We need the gripping surface for the mower's two drive wheels: 200,000 a year. It has to hold on wet grass on a 40% slope, and survive paving, sun and frost.

The wheel is PP-GF30 and 40 mm wide. Its rim has a radius of 88.2 mm at the middle, falling to 87.9 at both edges. Round the middle runs a ridge 1 mm high and 3 mm wide at its foot. The axle stands 101.5 mm above the ground, and the wheel arch has a radius of 113 mm about the axle. Near the axle's height the bumper skirt ends 115.2 mm ahead of the axle, and a knock pushes it 10 mm back toward the wheel.

A wheel carries up to 40 N and drives with 3.5 N m, or 7 N m at peak.

Glue or a stretched-on tyre would add a job at every wheel, so the tread is TPE moulded straight over the rim. A grade made for PP bonds to it, and the rim's ridge keys it sideways.

A band about 3 mm thick carries two rows of 20 lugs. They reach 10.3 mm further, to the 101.5 mm that the axle height asks for, and leave 11.5 mm to the arch. The skirt comes closer: a straight knock that pushes it right back leaves 115.2 - 10 - 101.5 = 3.7 mm, so the lugs can't grow. The rows are offset by half a pitch, so a lug meets the ground every 16 mm.

The lugs taper from about 8 to 3.4 mm, to bite at the tip and hold at the root. If one lug takes the whole peak force, 7 / 0.1015 = 69 N, its root sees 69 x 10.3 / 204 mm³ = 3.5 MPa. It will bend, but a tough TPE doesn't tear at that.

Each row narrows slightly outward, so the mould parts between the rows.

The part in build123d (millimetres):

```python
"""Tread."""

import math
from build123d import *

AXLE_Z = 101.5
WHEEL_W = 40
RIM_OUT_R = 88.2
TREAD_R = 91.2
LUGS, LUG_ROOT, LUG_TIP, LUG_PHASE = 20, 8.6, 3.4, 8


def tan(degrees):
    return math.tan(math.radians(degrees))


def outline(corners, z=0, grow=0):
    """A closed wire of lines and arcs at height z, offset outward by grow."""
    points = [Vector(x, y, z) for x, y, _ in corners]
    hand = math.copysign(1, sum(a.cross(b).Z for a, b in zip(points, points[1:] + points[:1])))
    arcs = []
    for k, (p, (_, _, r)) in enumerate(zip(points, corners)):
        come, go = p - points[k - 1], points[(k + 1) % len(points)] - p
        a, b = come.normalized(), go.normalized()
        turn = math.atan2(a.cross(b).Z, a.dot(b))
        out = Vector(a.Y + b.Y, -a.X - b.X).normalized() * hand
        p, convex, lead = p + out * (grow / math.cos(turn / 2)), math.copysign(1, turn * hand), math.tan(abs(turn) / 2)
        r = max(min(r, 0.49 * min(come.length, go.length) / lead) + grow * convex, 0.3) if r else 0
        arcs.append((p - a * (r * lead), p - out * (convex * r * (1 / math.cos(turn / 2) - 1)), p + b * (r * lead)) if r else (p,))
    edges = []
    for here, following in zip(arcs, arcs[1:] + arcs[:1]):
        if len(here) > 1:
            edges.append(Edge.make_three_point_arc(*here))
        edges.append(Edge.make_line(here[-1], following[0]))
    return Wire(edges)


def stack(*levels):
    """A solid ruled through outlines, each given as (corners, z, grow)."""
    return Solid.make_loft([outline(*level) for level in levels], ruled=True)


def prism(corners, root, tip, draft=1, grow=0):
    """An outline drawn from height root to height tip, narrowing by its draft."""
    if not draft:
        return Solid.extrude(Face(outline(corners, root, grow)), (0, 0, tip - root))
    return stack((corners, root, grow), (corners, tip, grow - abs(tip - root) * tan(draft)))


def turned(profile):
    """A solid of revolution about z from (r, z) or (r, z, radius) corners."""
    return Solid.revolve(Plane.XZ * Face(outline([(*p, 0)[:3] for p in profile])), 360, Axis.Z)


def wheel_rim():
    half = WHEEL_W / 2
    return [(RIM_OUT_R - 0.3, -half), (RIM_OUT_R, -1.5), (RIM_OUT_R + 1, -1), (RIM_OUT_R + 1, 1), (RIM_OUT_R, 1.5), (RIM_OUT_R - 0.3, half)]


half = WHEEL_W / 2
with BuildPart() as tread:
    add(turned([*wheel_rim(), (TREAD_R - 0.2, half), (TREAD_R + 0.2, 0), (TREAD_R - 0.2, -half)]))
    lugs = []
    for side in (1, -1):
        tooth = [(TREAD_R - 1, -LUG_ROOT / 2, 0), (AXLE_Z, -LUG_TIP / 2, 0), (AXLE_Z, LUG_TIP / 2, 0), (TREAD_R - 1, LUG_ROOT / 2, 0)]
        lug = prism(tooth, 0, side * (half - 0.4), 0.6)
        lugs += [Rot(0, 0, LUG_PHASE + (k + (side < 0) / 2) * 360 / LUGS) * lug for k in range(LUGS)]
    add(lugs)

result = tread.part
```
